A drone's motor controller sits on the arm close to the motor and passes 3.2 kW in hover. Its housing has to shed the heat into the air from the propeller above and keep rain off. Origin: motor axis, at the arm tube's centre height; x outward, z up.
- It stands on a flat mount at z 30 mm, 76 mm wide, with M4 threads at x -196 and -88 mm, y ±33.5 mm.
- Controller: potted block, 124 × 53.9 × 18 mm, its upright edges rounded to 6 mm, with M3 threads in its long sides at x -180 and -104 mm, 9 mm under its top. Its top face gives off the heat; its leads leave downward and need a few millimetres beneath it.
- The motor turns within a radius of 74 mm.
- Blades pass at z 92 mm.
- 600 a year.

Heat leaves the controller by its top face, so that face is bonded to the roof of the case with a thin layer of heat-conducting adhesive. The roof is 2 mm thick, and six cross fins, 6 mm wide and 12 mm high, stand on its inner part in the propeller's air. They end at z 68 mm, 24 mm under the blades.

I mill the case from solid 6061-T6. It conducts well, and one piece has no seam on top for rain to enter.

- The pocket is 130 by 54 mm and open below. It is 24 mm deep, so 6 mm stays free under the block for its leads.
- Four side holes take M3 screws that carry the block. They can't press it upward, and their 3.4 mm holes let it hang 0.2 mm low. Over its top face of 67 cm² that much air would cost over 1 K for each watt, and a loss of only 2% in hover is 64 W. So the adhesive has to fill the gap: push the block up against the roof while the screws are tightened, and until it has set.
- A flange 3 mm thick and 76 mm wide carries the four mounting screws outside the 58 mm wide body, where a key reaches them.
- The case ends at x -76 mm, 2 mm clear of the turning motor.

The part in CadQuery (millimetres):

```python
"""Controller case."""

import cadquery as cq

CLEAR = {3: 3.4, 4: 4.5, 5: 5.5, 6: 6.6, 8: 9}
MOUNT_W = 76
MOUNT_TOP = 30
POD_SCREW_Y = 33.5
CASE_X, CASE_W, CASE_LEDGE, CASE_TOP, CASE_WALL, CASE_SCREW_X = (-210, -76), 58, 3, 56, 2, (-196, -88)
MODULE_SCREW_X, MODULE_SCREW_Z = (-180, -104), 45
FIN_TOP, FIN_COUNT, FIN_PITCH, FIN_GAP = 68, 6, 12, 6

CASE_SCREWS = [(x, s * POD_SCREW_Y) for x in CASE_SCREW_X for s in (1, -1)]

middle, length = sum(CASE_X) / 2, CASE_X[1] - CASE_X[0]


def rounded_block(length, width, top, radius):
    """A block with rounded upright edges, from the mount's top up to a height."""
    return (
        cq.Workplane("XY", origin=(middle, 0, MOUNT_TOP))
        .box(length, width, top - MOUNT_TOP, centered=(True, True, False))
        .edges("|Z")
        .fillet(radius)
    )


case = rounded_block(length, MOUNT_W, MOUNT_TOP + CASE_LEDGE, 5).union(
    rounded_block(length, CASE_W, FIN_TOP, 5)
)

for k in range(1, FIN_COUNT + 1):
    x = CASE_X[0] + k * FIN_PITCH
    start, end = x - FIN_GAP, x if k < FIN_COUNT else CASE_X[1]
    case = case.cut(
        cq.Workplane("XY", origin=(start, 0, CASE_TOP))
        .box(end - start, MOUNT_W, FIN_TOP - CASE_TOP, centered=(False, True, False))
    )

case = case.cut(
    rounded_block(length - 2 * CASE_WALL, CASE_W - 2 * CASE_WALL, CASE_TOP - CASE_WALL, 5.5)
)

case = case.cut(
    cq.Workplane("XY", origin=(0, 0, MOUNT_TOP))
    .pushPoints(CASE_SCREWS)
    .circle(CLEAR[4] / 2)
    .extrude(CASE_LEDGE)
)
case = case.cut(
    cq.Workplane("XZ")
    .pushPoints([(x, MODULE_SCREW_Z) for x in MODULE_SCREW_X])
    .circle(CLEAR[3] / 2)
    .extrude(CASE_W / 2, both=True)
)

result = case
```
